The trigger of a hand caulking gun turns a squeeze of 150 N, applied 100 mm from its pivot, into a push on two drive plates. All positions are from the pivot's axis. The pivot is a 6 mm pin between housing bosses 18.6 mm apart. A loose 5 mm pin, 16 mm long, lies 8.3 mm from it and must travel from 22.5° behind to 22.5° ahead of the line square to the feed rod, pushing with up to 1.95 kN. It lifts two stacked tongues, 12 mm wide and 5 mm thick together, whose ends stay 5.7 mm from the axis.

When squeezed, the trigger closes into a grip 25 mm wide outside and meets a stop 104 mm out. A spring leg lifts its rear edge on the centre plane, 21 mm out, with 5 N. The loose pin must not drop out during assembly. We build 100,000 guns a year.

At 150 N the lever can be plastic: I choose PA6-GF30, injection moulded and parted on the centre plane, with a side core for the fork.

- **Head.** It is 18 mm wide, 0.3 mm clear of each boss. A 12.4 mm fork takes the tongues and leaves 2.8 mm cheeks. The fork's floor backs the loose pin from end to end, so the pressure is 1,950 / (5 × 16) = 24 MPa.
- **Pin seat.** It is blind in one cheek, so the pin can be dropped in from the other side and stays while the trigger is fitted.
- **Blade.** The flank narrows from a 14 mm neck to 8 mm, which slips into the grip. Pockets leave a 4.2 mm web with ribs, an I-section that keeps the walls even. The stretched edge sweeps into the head on a 15 mm radius.
- **Pad.** It is 20 mm wide and crowned, with waves for the fingers and a stop at each end. It reaches about 138 mm from the pivot, so the fingers can centre near 100 mm.

CAD program (CadQuery, mm):

```python
"""Trigger."""

from math import cos, radians, sin, tan
import cadquery as cq

DRAFT = 0.6
GRIP_RAKE = 24
PIVOT_D = 6
CRANK = 8.3
DRIVE_D = 5
DRIVE_FLOOR = 7.8
SWING = 45
PIN_PLAY = 0.1
HEAD_R, HEAD_HALF, NOSE_R, EYE_R, FORK_HALF, FORK_X = 8.5, 9, 5.2, 6, 6.2, -5
JAW = 10.3
JAW_R = 7
JAW_CORE = -2.5
NAPE = 12
NAPE_R = 15
TOP_ANGLE, TOP_OFF, BACK_ANGLE, BACK_OFF, HEEL = 48, -1.4, 36, 11.9, 114
NECK_HALF = 7
BLADE_HALF = 4
WEB_HALF = 2.1
PAD_HALF = 10
FLANK = [(9, HEAD_HALF), (15, NECK_HALF, 8), (21, NECK_HALF, 30), (37, BLADE_HALF, 30), (140, BLADE_HALF)]  # square to the grip's front
BLADE_TOP = [(106, 71.5), (99, 67), (75.5, 56.5), (50.5, 46), (35.5, 38.3)]
THROAT, THROAT_R, THROAT_TOP = 44.7, 2.5, (27.5, 36)
BLADE_RIM, BLADE_RIB, BLADE_RIB_X, BLADE_RIB_PITCH, BLADE_RIBS = 2.4, 1.4, 57, 9, 5
PAD_CROWN = [(-1, 0.12, 0.62), (-0.6, 0.05, 0.88), (0, 0, 1), (0.6, 0.05, 0.88), (1, 0.12, 0.62)]  # shares of its half width, and from back to face
PAD = [((18, 37.3), (19.5, 40.8)), ((23, 35.3), (24.3, 38.8)), ((29.5, 34.3), (29.5, 38)), ((37.5, 37.5), (36, 41.4)),  # back, face
       ((47.5, 42.8), (45.5, 47.5)), ((56.5, 47), (55, 50.3)), ((67.5, 51.7), (65.5, 56.3)), ((78.5, 56.3), (77, 60)),
       ((90.5, 61.5), (88.5, 66.5)), ((99.5, 65.8), (98, 69.3)), ((107, 71), (104.3, 73.5)), ((112.5, 79.5), (109, 81.7))]
RAKE = tan(radians(GRIP_RAKE))
LIFT = CRANK * sin(radians(SWING / 2))
DRIVE_PIN = (-CRANK * cos(radians(SWING / 2)), -LIFT)


def slanted(angle, along, off, origin=(0, 0)):
    """The point so far along a line at that angle, and so far to its left."""
    c, s = cos(radians(angle)), sin(radians(angle))
    return origin[0] + along * c - off * s, origin[1] + along * s + off * c


def rounded(face, x, y, r):
    """The face with its corner nearest to that point rounded."""
    corner = min(face.Vertices(), key=lambda v: (v.Center() - cq.Vector(x, y, 0)).Length)
    return face.fillet2D(r, [corner])


def outline(*points):
    """A polygon; a third number rounds that corner."""
    corners = [cq.Vector(p[0], p[1], 0) for p in points]
    face = cq.Face.makeFromWires(cq.Wire.makePolygon(corners, close=True))
    for x, y, r in (p for p in points if len(p) == 3):
        face = rounded(face, x, y, r)
    return face


def drafted(face, start, end):
    """An outline in the XZ plane, drawn out from one distance to another and narrowing by the draft."""
    wire = face.outerWire()
    tip = wire.offset2D(-abs(end - start) * tan(radians(DRAFT)), "intersection")[0]
    solid = cq.Solid.makeLoft([wire.translate(cq.Vector(0, 0, start)), tip.translate(cq.Vector(0, 0, end))])
    return cq.Workplane(obj=solid).rotate((0, 0, 0), (1, 0, 0), 90)


def fork_slot():
    """The gap in the trigger's head in which the drive plates' tongues lie. Its floor backs the drive pin from end to end."""
    edge = (DRIVE_PIN[0] - (DRIVE_D + PIN_PLAY) / 2, DRIVE_PIN[1])
    flare = 130 * tan(radians(DRAFT))
    slot = (
        cq.Workplane("XY", origin=(FORK_X - 10, 0, -JAW))
        .rect(20, 2 * FORK_HALF)
        .workplane(offset=130)
        .rect(20 + 2 * flare, 2 * (FORK_HALF + flare))
        .loft(ruled=True)
    )
    floor = (
        cq.Workplane("XZ")
        .polyline([(0, edge[1]), edge, slanted(SWING + 3, -15, 0, edge), (0, -20)])
        .close()
        .extrude(HEAD_HALF, both=True)
    )
    return slot.cut(floor)


def drive_bore():
    """The drive pin's seat. It ends blind in the far cheek, so that the pin stays in while the trigger is fitted."""
    return (
        cq.Workplane("XZ", origin=(0, DRIVE_FLOOR, 0))
        .moveTo(*DRIVE_PIN)
        .circle(DRIVE_D / 2 + 0.01)
        .extrude(DRIVE_FLOOR + HEAD_HALF + 1, taper=-DRAFT)
    )


nose, chin = DRIVE_PIN[0] - NOSE_R, (BACK_OFF - JAW * cos(radians(BACK_ANGLE))) / sin(radians(BACK_ANGLE))

# Blade and head in one outline, whose stretched top edge sweeps into the head
blade = outline((nose, -JAW, JAW_R), (chin, -JAW, JAW_R), slanted(BACK_ANGLE, HEEL, -BACK_OFF), *BLADE_TOP, THROAT_TOP,
                (*slanted(TOP_ANGLE, THROAT, TOP_OFF), THROAT_R), (*slanted(TOP_ANGLE, NAPE, TOP_OFF), NAPE_R), (-4, HEAD_R, HEAD_R), (nose, 2, NOSE_R))
trigger = drafted(blade, 0, HEAD_HALF)

# The flank narrows from the head to the blade
flank = outline(*FLANK, (FLANK[-1][0], HEAD_HALF + 1), (FLANK[0][0], HEAD_HALF + 1))
trigger = trigger.cut(
    cq.Workplane(cq.Plane((0, 0, 0), (RAKE, 0, 1), (1, 0, -RAKE)))
    .placeSketch(cq.Sketch().face(flank.outerWire()))
    .extrude(HEEL, both=True)
)

# Pockets between the ribs of the blade
pocket = outline((JAW_CORE, 0), (JAW_CORE, BLADE_RIM - JAW, 1), (chin - 1, BLADE_RIM - JAW), slanted(BACK_ANGLE, HEEL - 1, BLADE_RIM - BACK_OFF), (102.5, 68.5),
                 *[(x, z + 0.3) for x, z in BLADE_TOP[1:]], (THROAT_TOP[0] + 5, THROAT_TOP[1] + 0.8),
                 (*slanted(TOP_ANGLE, THROAT + 1, TOP_OFF - BLADE_RIM), THROAT_R + 1), (*slanted(TOP_ANGLE, NAPE - 3, TOP_OFF - BLADE_RIM), NAPE_R), (0, HEAD_R / 2))
eye = cq.Face.makeFromWires(cq.Wire.makeCircle(EYE_R, cq.Vector(0, 0, 0), cq.Vector(0, 0, 1)))
pocket = rounded(pocket.cut(eye).clean().Faces()[0], JAW_CORE, -EYE_R, 0.7)
ribs = []
for i in range(BLADE_RIBS):
    x = BLADE_RIB_X + i * BLADE_RIB_PITCH
    ribs.append(outline((x - BLADE_RIB / 2, 20), (x + BLADE_RIB / 2, 20), (x + BLADE_RIB / 2, 80), (x - BLADE_RIB / 2, 80)))
for face in pocket.cut(*ribs).Faces():
    trigger = trigger.cut(drafted(face, HEAD_HALF, WEB_HALF))
trigger = trigger.mirror("XZ", union=True)

# Crowned finger pad with three waves and a stop at each end
sections = []
for side, low, high in PAD_CROWN:
    back, face = ([(b[0] + (f[0] - b[0]) * share, b[1] + (f[1] - b[1]) * share) for b, f in PAD] for share in (low, high))
    sections.append(
        cq.Workplane("XZ", origin=(0, -side * PAD_HALF, 0))
        .moveTo(*back[0])
        .spline(back[1:], includeCurrent=True)
        .sagittaArc(face[-1], -0.8)
        .spline(face[-2::-1], includeCurrent=True)
        .sagittaArc(back[0], -0.8)
        .close()
        .val()
    )
trigger = trigger.union(cq.Workplane(obj=cq.Solid.makeLoft(sections)))

trigger = trigger.cut(fork_slot()).cut(drive_bore())
trigger = trigger.cut(
    cq.Workplane("XZ")
    .circle((PIVOT_D + PIN_PLAY) / 2)
    .extrude(HEAD_HALF, both=True, taper=-DRAFT)
)

result = trigger
```
